- A fixed sleeve round a 20 mm piston rod, in the front housing of a rod brake. A ring-shaped air piston slides on it to release the brake.
- Datum: the floor of its seat, x = 0. The seat is 28 mm across and straight to x = 9.5; the air chamber begins at x = 11.
- The air piston's 25 mm bushing covers x = 12.5 to 39.5 over its travel, and its O-ring groove reaches x = 43.
- The brake's shoe holder, 26.2 mm outside with a 22 mm bore, pushes on the sleeve's end at x = 45 with up to 1,370 N.
- A dry bushing for the rod, 23 mm outside and 10 mm long, sits inside at the front.
- Air at 1 MPa must not leak past the seat; an O-ring of 25.5 x 1.5 mm is available.
- 3,000 a year.

The sleeve is a slideway, a bearing housing and a strut at once. Its foot is 28.05 mm across, a press fit in the seat, and 12 mm long, so it ends 0.5 mm before the sliding bushing's nearest point. The O-ring groove lies at x = 7 to 9, inside the straight part of the seat.

From there a 24.95 mm stem runs to x = 45. Its end chamfer starts at 43.5, just beyond the piston seal's furthest reach. The sleeve is thinnest under the O-ring groove, with 103 mm² between 25.7 and 23 mm, so the brake's 1,370 N gives 13 MPa there.

The rod bushing's seat is 10.5 mm deep for a 10 mm bushing. The bushing lies below the face, so the sleeve itself rests on the housing and its length sets where the brake load lands.

I turn it from 11SMnPb30 tube, stem and foot in one chucking, so the air piston runs true to the housing. It is then zinc plated.

The part in build123d (millimetres):

```python
"""Piston guide, built along z: z = 0 is the floor of its seat, and z runs as the brief's x."""

from build123d import *

LEAD = 0.5
ROD_CLEAR_D = 20.6
GUIDE_SEAT_D = 28
BUSH_D = 23
GASKET_GROOVE_W = 2
GUIDE_D, GUIDE_L, GUIDE_FOOT_L, GUIDE_GASKET_Z = 25, 45, 12, 7
GUIDE_BUSH_L, GUIDE_BUSH_AT = 10, 0.5  # the bushing lies below the guide's face, so that the guide itself seats in the housing


def half_section(points):
    """The half section through (radius, z) points, to be revolved about z; a third number rounds that corner."""
    with BuildSketch(Plane.XZ, mode=Mode.PRIVATE) as section:
        with BuildLine():
            Polyline(*[corner[:2] for corner in points], close=True)
        make_face()
        for r, z, rounding in (corner for corner in points if len(corner) == 3):
            fillet(vertices().sort_by_distance((r, z, 0))[0], rounding)
    return section.sketch


def groove(top_d, root_d, start, width):
    """The corners of a square groove, from start onward."""
    return [(top_d / 2, start), (root_d / 2, start), (root_d / 2, start + width), (top_d / 2, start + width)]


GUIDE_FOOT = [(GUIDE_SEAT_D / 2 - LEAD, 0), (GUIDE_SEAT_D / 2 + 0.025, 1), (GUIDE_SEAT_D / 2 + 0.025, GUIDE_FOOT_L)]
GUIDE_STEM = [(GUIDE_D / 2 - LEAD, GUIDE_L), (GUIDE_D / 2 - 0.025, GUIDE_L - 1.5), (GUIDE_D / 2 - 0.025, GUIDE_FOOT_L)]
GUIDE_BORE = [(BUSH_D / 2 + 0.3, 0), (BUSH_D / 2, 0.8), (BUSH_D / 2, GUIDE_BUSH_AT + GUIDE_BUSH_L), (ROD_CLEAR_D / 2, GUIDE_BUSH_AT + GUIDE_BUSH_L)]
GUIDE_GROOVE = (GUIDE_SEAT_D + 0.05, GUIDE_SEAT_D - 2.3, GUIDE_GASKET_Z, GASKET_GROOVE_W)

with BuildPart() as guide:
    revolve(half_section([*GUIDE_FOOT[:2], *groove(*GUIDE_GROOVE), GUIDE_FOOT[2], *GUIDE_STEM[::-1], (ROD_CLEAR_D / 2, GUIDE_L), *GUIDE_BORE[::-1]]), Axis.Z)

result = guide.part
```
